A small quadcopter stands and lands on four of these, one below each motor, on hard floors.
- Each fits a round stub, 4.2 mm in diameter and 2 mm long, with a 0.3 mm chamfer at its end. The stub points straight down from the flat underside of the motor's cup.
- That underside must stand 3 mm above the floor.
- The cup is 8.9 mm wide at the bottom, with its edge rounded by 0.8 mm. Three cooling windows, each 3.8 mm wide, cut into the underside from the rim to 2.7 mm from the stub's axis.
- In a crooked landing one of them carries the whole craft, 0.5 N. It should soften the knock and not slide or mark the floor.
- It is pushed on by hand, stays on in flight and can be replaced.
- The yearly number is 400,000.

Softness does three jobs here: it grips the floor, takes the knock and holds the part on its stub. So the foot is a plain cap in TPE, injection moulded, with no glue.

The bore is 3.9 mm, 0.3 mm under the stub, and stretches over it. A 0.3 mm chamfer at the mouth helps it start. The bore stops 0.9 mm above the floor, so the cap seats on the cup's underside with 0.1 mm to spare at the stub's end. The windows leave it about 17 mm² to seat on, two thirds of the ring, which is ample for 0.5 N.

Outside, it widens from 5.6 mm at the floor to 7.6 mm at the cup, and a 1.4 mm radius rounds the lower edge. That leaves a flat about 3.7 mm across to stand on. In a crooked landing the 0.5 N comes on the rounded edge instead. Tilted by 20°, a TPE of 60 Shore A, with a modulus of about 3.6 MPa, flattens there over some 1.2 mm² and presses with about 0.4 MPa, which neither the foot nor a hard floor minds. The mould parts at the top face, and a pin on its core forms the bore.

The model, in FreeCAD:

```python
"""Foot."""

import math
import FreeCAD as App
import Part
from FreeCAD import Vector

CUP_BOTTOM = 3
STUB_D, STUB_H = 4.2, 2  # carries the foot
FOOT_D, FOOT_TIP_D, FOOT_RIM, FOOT_GRIP = 7.6, 5.6, 0.5, 0.3


def make_foot():
    """A soft cap on the stub under each motor."""
    bore, deep = (STUB_D - FOOT_GRIP) / 2, CUP_BOTTOM - STUB_H - 0.1

    # rounded corner between the tip and the flared side
    radius = 1.4
    slope = math.atan2(CUP_BOTTOM - FOOT_RIM, (FOOT_D - FOOT_TIP_D) / 2)
    setback = radius * math.tan(slope / 2)
    tip = FOOT_TIP_D / 2
    start = Vector(tip - setback, 0, 0)
    middle = Vector(tip - setback + radius * math.sin(slope / 2), 0, radius * (1 - math.cos(slope / 2)))
    end = Vector(tip + setback * math.cos(slope), 0, setback * math.sin(slope))

    corner = Part.Arc(start, middle, end).toShape()
    outline = Part.makePolygon([
        end,
        Vector(FOOT_D / 2, 0, CUP_BOTTOM - FOOT_RIM),
        Vector(FOOT_D / 2, 0, CUP_BOTTOM),
        Vector(bore + 0.3, 0, CUP_BOTTOM),
        Vector(bore, 0, CUP_BOTTOM - 0.3),
        Vector(bore, 0, deep),
        Vector(0, 0, deep),
        Vector(0, 0, 0),
        start,
    ])
    section = Part.Face(Part.Wire([corner] + outline.Edges))
    return section.revolve(Vector(0, 0, 0), Vector(0, 0, 1), 360)


result = make_foot()
Part.show(result)
```
